- Carries and turns one steering vane in a rocket's jet, 25 degrees each way.
- Datum: the engine's axis; r runs outward along the shaft.
- Vane: 6 mm plate from r = 10 to 62, upright at neutral, to be welded on. A 16.3 mm high slot runs in from its outer edge to r = 54.
- Two flanged graphite bushes, r = 80 to 96 and 128 to 144. Their bores are about 15.9 mm once fitted.
- Coupling hub: 12 mm bore, from r = 144.2, 13 mm long. A 4 mm cross pin at r = 150.7 lies 45 degrees from the vane's plane.
- Load: 500 N across the vane at r = 27; 14 N m if the drive stalls.
- The bushes reach 250 °C. The shaft must not creep inward or outward.
- Eight a year.

Bending at the inner bush settles the diameter: 500 N x (88 - 27) mm = 30.5 N m. On a 15.8 mm journal that is 79 MPa; on 12 mm it would be 180 MPa, above the yield of hot 316. The journal's 0.1 mm or so of cold play leaves room for the steel to grow more than the graphite.

The shaft is turned from 316 bar, 117 mm long. Its inner end has a slot 6.2 mm wide and 14 mm deep, which sets the vane's angle and position before welding.

A 22 mm collar stops 0.2 mm short of the inner bush's flange and takes outward thrust. The pinned hub does the same at the other end. The outer stub is 11.94 mm, a sliding fit in the hub. Its pin hole is drilled in a jig located by the slot, since the 45 degrees between them set the vane's neutral position.

The model, in CadQuery:

```python
"""Vane shaft. z = 0 is its inner end, at r = 40, and z runs outward; y points up."""

import cadquery as cq

DRIVE_TURN = -45
VANE_T = 6
SHAFT_START, SHAFT_D, COLLAR_D, COLLAR_L = 40, 16, 22, 6
FORK_W, FORK_L = VANE_T + 0.2, 14  # the slot in the shaft's end that clocks the vane
STUB_D, SHAFT_END, RUNNING, HOT_RUNNING = 12, 157, 0.06, 0.1  # the journal grows 0.05 when hot
BLOCK_START = 82
BLOCK_L = 60
BUSH_FLANGE_T = 2
END_PLAY = 0.2
BUSH_SHRINK = 0.1  # the bushes go into the warmed block, and stay tight to 250 C; their bores close as they cool, which comes off the journal too
SHAFT_SHOULDER = BLOCK_START - BUSH_FLANGE_T - END_PLAY
COUPLING_START = BLOCK_START + BLOCK_L + BUSH_FLANGE_T + END_PLAY
HUB_L = 13
PIN_D = 4
PIN_R = COUPLING_START + HUB_L / 2

SHAFT_L, JOURNAL, STUB = SHAFT_END - SHAFT_START, (SHAFT_D - BUSH_SHRINK - HOT_RUNNING) / 2, (STUB_D - RUNNING) / 2
COLLAR_Z, JOURNAL_END = SHAFT_SHOULDER - SHAFT_START, COUPLING_START - SHAFT_START
SHAFT_OUTER = [(STUB - 0.8, SHAFT_L), (STUB, SHAFT_L - 0.8), (STUB, JOURNAL_END), (JOURNAL - 0.5, JOURNAL_END), (JOURNAL, JOURNAL_END - 0.5), (JOURNAL, COLLAR_Z), (COLLAR_D / 2, COLLAR_Z)]
SHAFT_INNER = [(COLLAR_D / 2, COLLAR_Z - COLLAR_L), (SHAFT_D / 2, COLLAR_Z - COLLAR_L), (SHAFT_D / 2, 0)]

# the corner between the shaft and the collar's inner face
COLLAR_ROOT = cq.selectors.BoxSelector(
    (-SHAFT_D / 2 - 1, -SHAFT_D / 2 - 1, COLLAR_Z - COLLAR_L - 1),
    (SHAFT_D / 2 + 1, SHAFT_D / 2 + 1, COLLAR_Z - COLLAR_L + 1),
    boundingbox=True,
)

shaft = (
    cq.Workplane("XZ")
    .polyline([(0, 0), (0, SHAFT_L), *SHAFT_OUTER, *SHAFT_INNER])
    .close()
    .revolve(360, (0, 0), (0, 1))
    .edges(COLLAR_ROOT)
    .fillet(1.5)
)
fork = cq.Workplane("XY").box(FORK_W, COLLAR_D, FORK_L, centered=(True, True, False))
pin_hole = (
    cq.Workplane("YZ")
    .circle(PIN_D / 2)
    .extrude(SHAFT_D / 2, both=True)
    .rotate((0, 0, 0), (0, 0, 1), DRIVE_TURN)
    .translate((0, 0, PIN_R - SHAFT_START))
)

result = shaft.cut(fork).cut(pin_hole)
```
